Soft feet for a quadcopter's skids. Each skid is a 10 mm tube with its axis parallel to the ground, and carries two of them.

Measured along the skid from its middle, the leg joint ends at 18.5 mm and a rubber end cap begins at 117.5 mm. The joint's underside is 7 mm below the skid's axis and should not strike the ground in an ordinary landing. A hard one puts 30 N on a skid, possibly all on one foot. The feet must stay in place on wet grass, and the owner should be able to replace them without tools or glue. 8,000 a year, at a few cents each.

At a few cents, a purpose-made moulding is out. Extruded foam tube, cut to length and shaped on a plug, needs no mould.

The bore is 9 mm on a 10 mm skid, so the foam's own stretch holds it, and it pulls off by hand. At 19 mm across, it keeps the skid's axis 9.5 mm up. The joint then has 2.5 mm of travel before it touches; whether 30 N on one foot uses that up depends on the foam's grade and must be tested.

A length of 96 mm nearly fills the 99 mm available, which spreads the load and leaves a little room at each end. The end edges are rounded to 1.5 mm. Five shallow grooves, 1 mm deep, divide the length into six equal parts.

The model, in FreeCAD:

```python
"""Foam sleeve. The skid's axis is z; z = 0 is one end of the foot, not the skid's middle."""

import FreeCAD as App
import Part
from FreeCAD import Vector

SKID_D = 10
FOAM_D = 19
FOAM_L = 96
FOAM_RIBS = 6
FOAM_GROOVE_W = 3
FOAM_GROOVE_DEPTH = 1
FOAM_EDGE = 1.5
FOAM_GRIP = 1

sleeve = Part.makeCylinder(FOAM_D / 2, FOAM_L)
sleeve = sleeve.makeFillet(FOAM_EDGE, [e for e in sleeve.Edges if isinstance(e.Curve, Part.Circle)])
sleeve = sleeve.cut(Part.makeCylinder((SKID_D - FOAM_GRIP) / 2, FOAM_L))
for k in range(1, FOAM_RIBS):
    groove = Part.makeTorus(
        FOAM_D / 2 - FOAM_GROOVE_DEPTH + FOAM_GROOVE_W / 2,
        FOAM_GROOVE_W / 2,
        Vector(0, 0, k * FOAM_L / FOAM_RIBS),
    )
    sleeve = sleeve.cut(groove)

result = sleeve
Part.show(result)
```
